A 1 mm braided polyethylene cord pulls an acetal plunger inside a prosthetic forearm, and the plunger turns by up to 180° when the wearer sets the wrist. The part ends the cord inside the plunger and lets it turn without twisting the cord. Its seat is the flat floor of a 5.3 mm bore, with a 2 mm hole through which the cord leaves. The bore is straight for 5.6 mm from that floor, then opens into a 10 mm hollow. The cord pulls with up to 280 N. It may be damp, and 100 a year are needed.

The part has to be a smooth thrust face on acetal and a stop for the cord's end. Brass turns cleanly, runs well on acetal and doesn't rust.

It is a plain cylinder, 5 mm across and 5 mm long. That leaves 0.3 mm of play in the bore, so it turns freely but can't tilt far. The cord passes through a 1.2 mm hole and is knotted behind it, where the hollow leaves room for the knot. With 280 N on the cord, a sharp rim under the knot would cut into the braid, so both of the hole's rims are rounded to a 0.3 mm radius and polished. That widens the hole's mouths to 1.8 mm, still less than the 2 mm hole in the floor, so the thrust face loses nothing.

Both ends have a 0.3 mm chamfer round the outside. The flat that is left bears on the floor round the 2 mm hole: 280 N / 12 mm² = 23 MPa, which acetal carries. Both ends are alike, so it can't go in the wrong way round.

CAD program (CadQuery, mm):

```python
"""Swivel nipple. Knotted to the main cord; it lets the plunger turn with the wrist."""

import cadquery as cq

LEAD_IN = 0.3
NIPPLE_D, NIPPLE_L, NIPPLE_BORE = 5, 5, 1.2
NIPPLE_RIM_R = 0.3  # the hole's rims, polished to spare the cord


def plain_pin(d, length, lead=LEAD_IN):
    return cq.Workplane("XY").circle(d / 2).extrude(length).edges("%CIRCLE").chamfer(lead)


result = (
    plain_pin(NIPPLE_D, NIPPLE_L)
    .cut(cq.Workplane("XY").circle(NIPPLE_BORE / 2).extrude(NIPPLE_L))
    .edges("%CIRCLE")
    .edges(cq.selectors.RadiusNthSelector(0))
    .fillet(NIPPLE_RIM_R)
)
```
